The left drive wheel of a robot vacuum hangs on a swinging arm that also houses its motor and gears.

Datum: pivot axis; x rearward, y up, z outward from the motor's face.

- Motor: 24.4 × 30.8 mm toward −z, 6.4 mm boss, M2.5 holes at y ±8.5.
- Gears: 2 mm pins at x 15 and 34.5, axle at x 56.1; largest gear radius 17.4, between z 2 and 10. A cover closes them at z 10.3 and carries the outer pivot.
- Axle bush 6 × 10 × 10, z −8 to 2.
- Inner pivot: saddle of 28.2 bore at z −26; thrust wall with its face at z −8.4.
- Spring: 10 N rearward at y 27, z 6.5.
- Stops: roof at y 19.9 when level; after 27° of drop, a face at x 14.3, y 22 to 27, z −2.4 to −0.4.
- Lift switch: the end of its lever at x 12.4, y 23 to 26, z −3.9; the arm presses it rearward just before the lower stop.
- Wheel: 13 N at z −9.5, 0.5 N m peak.
- 60,000 a year.

Gear centres must hold while the wheel pulls sideways on the case, so the arm is moulded in glass-filled nylon as one tray with 1.6 mm walls.

The motor needs a housing and the arm needs a pivot, and one cup does both. It tapers from 28 mm outside to about 27.6 mm at the saddle, in which it turns directly. A 29.9 mm collar ends 0.3 mm from the thrust wall and limits the inward play.

The tray's tail has a radius of 19.9 mm. That clears the last gear by nearly 1 mm and lets the tail itself land on the roof as the upper stop.

A lever above the pivot carries a 4 mm peg on each side. The outer one takes the spring: 10 N at 3.5 mm from its root gives about 6 MPa. The inner one meets the lower stop.

The bush is pressed into a tube with a short parallel land, drafted on both sides of it. Gear pins stand in blind seats, and the cover shuts them in.

The model, in CadQuery:

```python
"""Wheel arm left."""

import math
import cadquery as cq

WALL = 2
DRAFT = 0.6
COVE, RIB_COVE = WALL / 2, 0.6  # radii of inside corners: between walls, and at the roots of ribs and small bosses
PILOT_22 = 1.75
PIN = 2
CASE_WALL = 1.6
CASE_TOP = 10.3
WHEEL_STAGES = [(0.5, 10, 50), (0.6, 15, 50), (0.8, 12, 42)]  # module, pinion, wheel
MOTOR_SCREW_R = 8.5
PIN_Z = -0.7


def centres(stages):
    """The shafts of a gear train in line, measured from the motor."""
    return [sum(m * (a + b) / 2 for m, a, b in stages[:k]) for k in range(len(stages) + 1)]


ARM = centres(WHEEL_STAGES)[-1]
ARM_X = 124.5
ARM_NOSE_R = 15
ARM_TAIL_R = 19.9
ARM_LEVER = 27
CUP_D = 28
CUP_L = 28.5
SADDLES_X = (98.5, 114.5)
ARM_SCREWS = [(-11.6, 0), (43.5, 15.6), (43.5, -15.6)]


def discs(d, points, start, end, draft=DRAFT):
    """Round prisms from one level to another; they narrow toward the end by the draft."""
    return (
        cq.Workplane("XY", origin=(0, 0, start))
        .pushPoints(points)
        .circle(d / 2)
        .extrude(end - start, taper=draft)
    )


def pear(r0, r1, start, end):
    """Circles round the arm's two ends, joined by their tangents, as a drafted prism."""
    lean = math.acos((r0 - r1) / ARM)
    c, s = math.cos(lean), math.sin(lean)
    return (
        cq.Workplane("XY", origin=(0, 0, start))
        .moveTo(r0 * c, r0 * s)
        .lineTo(ARM + r1 * c, r1 * s)
        .threePointArc((ARM + r1, 0), (ARM + r1 * c, -r1 * s))
        .lineTo(r0 * c, -r0 * s)
        .threePointArc((-r0, 0), (r0 * c, r0 * s))
        .close()
        .extrude(end - start, taper=DRAFT)
    )


def rooted(d, at, foot, top, r=COVE):
    """A round prism that runs by a radius into the face that it stands on."""
    a = math.radians(DRAFT)
    way = math.copysign(1, top - foot)
    height = abs(top - foot)
    x = d / 2 - r * math.tan(a) + r / math.cos(a)  # centre of the radius
    mid = (math.pi * 5 / 2 + a) / 2
    return (
        cq.Workplane("XZ", origin=(*at, foot))
        .moveTo(0, 0)
        .lineTo(x, 0)
        .threePointArc(
            (x + r * math.cos(mid), way * (r + r * math.sin(mid))),
            (x - r * math.cos(a), way * (r - r * math.sin(a))),
        )
        .lineTo(d / 2 - height * math.tan(a), way * height)
        .lineTo(0, way * height)
        .close()
        .revolve(360, (0, 0), (0, 1))
    )


def lead_in(d, points, mouth, toward, size=0.3):
    """Chamfers for the mouths of holes, which run from one level toward another."""
    depth = math.copysign(size + 0.1, toward - mouth)
    return discs(d + 2 * size, points, mouth, mouth + depth, 45)


ARM_PINS = [(x, 0) for x in centres(WHEEL_STAGES)[1:3]]

# a tray round the gears, open toward +z
pocket = (
    pear(ARM_NOSE_R - CASE_WALL, ARM_TAIL_R - CASE_WALL, CASE_TOP, CASE_WALL)
    .faces("<Z")
    .edges()
    .fillet(CASE_WALL / 2)
)
arm = pear(ARM_NOSE_R, ARM_TAIL_R, 0, CASE_TOP).cut(pocket)

# screw bosses, cored down to their foot
for at in ARM_SCREWS:
    arm = arm.union(rooted(4.5, at, CASE_WALL, CASE_TOP, RIB_COVE))
arm = arm.cut(discs(PILOT_22, ARM_SCREWS, CASE_TOP, CASE_WALL))
arm = arm.cut(lead_in(PILOT_22, ARM_SCREWS, CASE_TOP, CASE_WALL))

collar = SADDLES_X[1] + 1.9 - ARM_X
arm = arm.union(discs(CUP_D + 1.9, [(0, 0)], 0, collar))
# its root, where the tray's floor reaches past it
root = rooted(CUP_D + 1.9, (0, 0), 0, collar, CASE_WALL / 2).intersect(
    cq.Workplane("XY").center((5 + ARM) / 2, 0).rect(ARM - 5, 40).extrude(collar, taper=DRAFT)
)
arm = arm.union(root)
arm = arm.union(discs(CUP_D, [(0, 0)], collar, -CUP_L))  # the motor's cup is the arm's inner pivot

# spring lever
lever = (
    cq.Workplane("XY")
    .polyline([(-6, ARM_NOSE_R - 1.6), (6, ARM_NOSE_R - 0.8), (3, ARM_LEVER + 2.5), (-3, ARM_LEVER + 2.5)])
    .close()
    .extrude(3)
)
arm = arm.union(lever)
arm = arm.union(rooted(4, (0, ARM_LEVER), 3, 10, 0.4))
arm = arm.union(rooted(4, (0, ARM_LEVER), 0, -6, 0.4))  # finger for stop and lift switch

# sintered bush 6 x 10 x 10, in a parallel land, drafted toward both ends
arm = arm.union(rooted(13.8, (ARM, 0), 0, -8))
land = 2.8
start = (-8 + CASE_WALL - land) / 2
arm = (
    arm.cut(discs(9.92, [(ARM, 0)], start, start + land, 0))
    .cut(discs(9.92, [(ARM, 0)], start, -8, -DRAFT))
    .cut(discs(9.92, [(ARM, 0)], start + land, CASE_WALL, -DRAFT))
    .cut(lead_in(9.92, [(ARM, 0)], -8, CASE_WALL, 0.5))
)

# blind seats in the tray's floor; the cover shuts the pins in
arm = (
    arm.union(discs(5, ARM_PINS, 0, PIN_Z - 0.5, 0))
    .cut(discs(PIN + 0.03, ARM_PINS, PIN_Z, CASE_WALL, 0))
    .cut(lead_in(PIN, ARM_PINS, CASE_WALL, 0))
)

# the motor's room and its holes
arm = (
    arm.cut(discs(25.2, [(0, 0)], -CUP_L, 0).faces(">Z").edges().fillet(0.7))
    .cut(discs(6.4 + 0.1, [(0, 0)], 0, CASE_WALL, 0))
    .cut(discs(2.8, [(0, MOTOR_SCREW_R), (0, -MOTOR_SCREW_R)], 0, CASE_WALL, 0))
)

result = arm
```
